- The cushion round the opening of a vaccination booth. A seated user's bare upper arm rests on it while an injector comes through from behind.
- Datum: the console's flat face and the port's axis. The face is flat out to 245 mm diameter.
- A hard liner stands 6 mm proud of the face, with a 184 mm bore. Its outside is 192.8 mm up to 4.4 mm, then a lip of 194 mm.
- The console's hole round the liner is 195 mm and must be hidden.
- The opening stays at least 170 mm clear.
- The nozzle stops 45 mm in front of the face and must still pass the ring by 25 mm.
- Wiped with disinfectant every day; staff change the ring without tools.
- 120 a year.

Bare skin and daily disinfectant call for a soft, closed surface: EPDM, moulded in one piece.

The ring rises 15 mm, so the nozzle still reaches 30 mm past it. Its bore is 178 mm, which puts 3 mm of rubber inside the liner's bore, and the arm can't touch the hard edge. The outside is 235 mm and laps the console's hole by 20 mm. Radii of 14.5 mm outside and 11 mm inside leave a crest only 3 mm wide, with no edge to mark the skin.

A groove in the back takes the liner's rim, with a 0.6 mm undercut behind its lip. The ring snaps on by hand and peels off again. The same stretch lets it come off the mould's core, so the undercut needs no slide.

CAD program (build123d, mm):

```python
"""Port ring. The soft ring that the arm rests on; its groove snaps over the liner's barb."""

from math import acos, sin, tan
from build123d import *

PORT_D = 235
PORT_BORE = 178
PORT_RISE = 15
HOME = Location()


def outline(points):
    """A face from corners (u, v) or (u, v, radius)."""
    ends = []
    for before, corner, after in zip(points[-1:] + points[:-1], points, points[1:] + points[:1]):
        p = Vector(corner[:2])
        if len(corner) == 2 or not corner[2]:
            ends.append((p, None, p))
            continue
        a, b = (Vector(before[:2]) - p).normalized(), (Vector(after[:2]) - p).normalized()
        half, r = acos(a.dot(b)) / 2, corner[2]
        ends.append((p + a * (r / tan(half)), p + (a + b).normalized() * (r / sin(half) - r), p + b * (r / tan(half))))
    edges = []
    for (start, middle, end), following in zip(ends, ends[1:] + ends[:1]):
        if middle is not None:
            edges.append(Edge.make_three_point_arc(start, middle, end))
        if (following[0] - end).length > 1e-6:
            edges.append(Edge.make_line(end, following[0]))
    return Face(Wire(edges))


def turned(profile, place=HOME, mode=Mode.ADD):
    """Revolves a profile of (radius, z) about the z of a place."""
    revolve((Plane.XZ * outline(profile)).moved(place), Axis(place.position, Plane(place).z_dir), mode=mode)


LINER_BORE, LINER_D, BARB, BARB_Z = PORT_BORE + 6, PORT_BORE + 16, 0.6, 4.4

inner, outer = PORT_BORE / 2, PORT_D / 2
with BuildPart() as p:
    turned([(inner, 0), (LINER_BORE / 2, 0), (LINER_BORE / 2, 6), (LINER_D / 2, 6), (LINER_D / 2, BARB_Z), (LINER_D / 2 - BARB, BARB_Z), (LINER_D / 2 - BARB, 0), (outer, 0), (outer, PORT_RISE, 14.5), (inner, PORT_RISE, 11)])

result = p.part
```
